Three AA cells lie across the back of a toy, and their cover must open only with a tool and keep hold of its own fastener, as EN IEC 62115 asks. From the toy's middle and the floor, the bay is open from x −28 to 28 and from 251.4 to 295.6 mm in a flat back wall 2 mm thick; the cells' outer sides lie 1.45 mm inside the wall's outer face, and they must not rattle or jump out in a fall. The wall may be pierced beyond the bay's −x end, there is solid material for a fastener behind x 33 at 262 mm, the cover may stand 3 mm proud, and 100,000 are made a year.

One screw is quicker for a parent than two, so the edge at −x hooks in and only the opposite edge is screwed. Two hooks, each 8 mm wide, pass through slots in the wall and slide behind it.

Their lips point outward beyond the door's own edge. Seen along the mould's draw nothing then hides them, and the mould needs no moving core.

The screw passes a 2.9 mm hole. On the inner side a shallow 4.5 mm recess takes a stiff nylon retaining washer that keeps the screw with the door. It is pushed up the thread into the recess before the door is fitted. Soft rubber would let the screw wind out through it while the door lies flat: the washer is flush with the wall, so once the 2.6 by 8 mm screw is clear of the wall, only its point, at most 1 mm thick, is left in the 2.2 mm bore. The nylon sits tight on the thread and turns with it, so the screwed edge rises with the screw. After 6.2 mm the screw is clear of the wall, and the door, tilted by about 5 degrees, comes off its hooks with the screw in it. A hand that presses the door flat could still make the washer wind down the thread, so the instructions tell the parent to let that edge rise.

The screw has a low head, 1 mm high, which stands 2.8 mm off the wall. A pan head, 2.16 mm high, would stand 3.96 mm off it, 0.96 mm more than allowed.

The plate is ABS, 71 by 47.5 mm and 1.8 mm thick, lying on the wall. Two ribs reach 1.2 mm into the bay and stop 0.25 mm short of the cells: close enough to keep them in their contacts, without bowing the door.

CAD program (CadQuery, mm):

```python
"""Battery door. X runs from the toy's middle and Y is the height above the floor; the wall's outer face lies at Z = -40, and the toy's inside toward +Z."""

import math
import cadquery as cq

WALL = 2
DRAFT = 0.7
CLEAR_D = 2.9
KEEPER = (4.4, 0.5, 2.2)  # the stiff nylon washer that keeps the battery door's screw: outside, thickness, bore

BACK_Z = -40
CELL_Y = 273.5
HATCH, HATCH_T, HATCH_HOOKS, HATCH_SCREW = (-34, 37, 249.5, 297), 1.8, (260, 287), (33, 262)

x0, inside = HATCH[0], BACK_Z + WALL + 0.1


def section(depth, inset):
    """The door's rounded outline, moved inward by inset, at a depth below its inner face."""
    width, height = HATCH[1] - HATCH[0] - 2 * inset, HATCH[3] - HATCH[2] - 2 * inset
    outline = cq.Sketch().rect(width, height).vertices().fillet(3 - inset).reset()
    return outline.moved(cq.Location((0, 0, -depth)))


door = (
    cq.Workplane("XY", origin=((HATCH[0] + HATCH[1]) / 2, (HATCH[2] + HATCH[3]) / 2, BACK_Z))
    .placeSketch(section(0, 0), section(HATCH_T - 0.6, 0.1), section(HATCH_T, 0.7))
    .loft(ruled=True)
)

# these keep the cells down
rib_h = 1.7
grown = rib_h * math.tan(math.radians(DRAFT))
ribs = (
    cq.Workplane("XY", origin=(0, CELL_Y, BACK_Z - 0.5))
    .pushPoints([(-12, 0), (12, 0)])
    .rect(1.2 + 2 * grown, 40 + 2 * grown)
    .extrude(rib_h, taper=DRAFT)
)
door = door.union(ribs)

for y in HATCH_HOOKS:
    hook = (
        cq.Workplane("XZ", origin=(0, y, 0))
        .polyline([
            (x0, BACK_Z - 0.3),
            (x0 + 1.6, BACK_Z - 0.3),
            (x0 + 1.6, inside + 1.4),
            (x0 - 1.8, inside + 1.4),
            (x0 - 1.8, inside),
            (x0, inside),
        ])
        .close()
        .extrude(4, both=True)
    )
    door = door.union(hook)

# for a 2.6 x 8 screw with a head 1 mm high
door = (
    door.copyWorkplane(cq.Workplane("XY", origin=(0, 0, BACK_Z)))
    .pushPoints([HATCH_SCREW])
    .cboreHole(CLEAR_D, KEEPER[0] + 0.1, KEEPER[1])
)

result = door
```
